Seven posts hold a drone's polycarbonate propeller guard exactly 14 mm below its aluminium deck, which makes 7,000 posts a year. With the guard's face as datum, each post stands on a boss 5.2 mm across with a 2.4 mm hole and meets the deck at 14 mm, round a 2.2 mm hole; M2 screws enter 4 to 5 mm from both ends, a nose knock puts 100 N along one post, and some posts also carry push-on clips and cable ties, so the outside must be plain and round.

The boss sets the diameter. A 3.5 mm post with 0.1 mm edge chamfers bears on about 4 mm² of polycarbonate round the 2.4 mm hole. At 100 N that is 25 MPa, which the plastic can take. The diameter also leaves 0.75 mm of wall outside the M2 thread. The threaded section has 6.5 mm² of metal, so it sees only 15 MPa, and aluminium 6061-T6 is ample and light.

Turning from bright bar suits 7,000 a year: the bar is faced, drilled, tapped and parted off, then finished at the other end and anodised. A 1.6 mm core hole runs right through. Each end is tapped 6 mm deep, so a screw that enters 5 mm never bottoms. Both ends are alike, so the post can't be fitted the wrong way up.

The model, in FreeCAD:

```python
"""Standoff."""

import FreeCAD as App
import Part
from FreeCAD import Vector

M2 = 2
M2_CORE = 1.6
STANDOFF_L = 14
STANDOFF_D, STANDOFF_THREAD, STANDOFF_EDGE = 3.5, 6, 0.1

standoff = Part.makeCylinder(STANDOFF_D / 2, STANDOFF_L)
rims = [e for e in standoff.Edges if isinstance(e.Curve, Part.Circle)]
standoff = standoff.makeChamfer(STANDOFF_EDGE, rims)
standoff = standoff.cut(Part.makeCylinder(M2_CORE / 2, STANDOFF_L))
for z in (0, STANDOFF_L - STANDOFF_THREAD):
    standoff = standoff.cut(Part.makeCylinder(M2 / 2, STANDOFF_THREAD, Vector(0, 0, z)))  # M2 at each end

result = standoff
Part.show(result)
```
